- Two of these, put on from opposite sides, insulate a steel ring core from the winding laid over it.
- Core: 83 mm bore, 92 mm outside, 30 mm wide, with sharp edges. Datum: its centre.
- Winding: 160 turns of 1.4 mm enamelled wire, pulled tight round the covered section by a shuttle winder. The wire must not be cut or kinked at the corners.
- It is put on by hand before winding.
- Room under the turns: 80 mm inside diameter, 95 mm outside, 17 mm to each side of the core's middle.
- Dry case, −5 to +50 °C, about 25 K warmer at the wire at full current.
- Flame class of the plastic: UL 94 V-0.
- Needed: 40,000 a year.

Room is short across the ring, so the cap is a thin U-section channel, injection moulded in a PA6 rated V-0 at 0.7 mm or thinner, which is tough, flows well into thin walls and stands the wire's 75 °C.

The side walls are 0.7 mm. The floor is 1.2 mm, which gives the melt an easier way round the ring and backs the corners where the wire bends. Those corners have a 1.2 mm radius outside.

Each channel is 14.5 mm deep. Two of them on a 30 mm core leave 1 mm between their rims, so a narrow core still lets both floors seat. The walls have 0.7 degree of draft: the play over the steel is 0.4 mm at the mouth and about 0.2 mm at the floor. The cap therefore drops on easily and centres itself as it goes home. It needs no clips, since the turns trap it.

The part in FreeCAD (millimetres):

```python
"""Core cap. A ring of U-section over one half of the core; origin in the core's middle."""

import math

import FreeCAD as App
import Part
from FreeCAD import Vector

core_id = 83
core_od = 92
core_w = 30
cap_wall, cap_floor, cap_play, cap_gap, cap_draft = 0.7, 1.2, 0.4, 1, 0.7
core_r, core_build = (core_od + core_id) / 4, (core_od - core_id) / 2
cap_half = core_build / 2 + cap_play + cap_wall

depth = (core_w - cap_gap) / 2


def ring(half, height, radius):
    """A drafted ring over the core, its two top edges rounded."""
    bottom = cap_gap / 2
    top = bottom + height
    top_half = half - height * math.tan(math.radians(cap_draft))
    section = Part.makePolygon([
        Vector(core_r - half, 0, bottom),
        Vector(core_r - top_half, 0, top),
        Vector(core_r + top_half, 0, top),
        Vector(core_r + half, 0, bottom),
        Vector(core_r - half, 0, bottom),
    ])
    solid = Part.Face(section).revolve(Vector(0, 0, 0), Vector(0, 0, 1), 360)
    edges = [e for e in solid.Edges
             if isinstance(e.Curve, Part.Circle) and abs(e.CenterOfMass.z - top) < 0.01]
    return solid.makeFillet(radius, edges)


outer = ring(cap_half, depth + cap_floor, cap_floor)
inner = ring(cap_half - cap_wall, depth, cap_floor / 4)

result = outer.cut(inner)
Part.show(result)
```
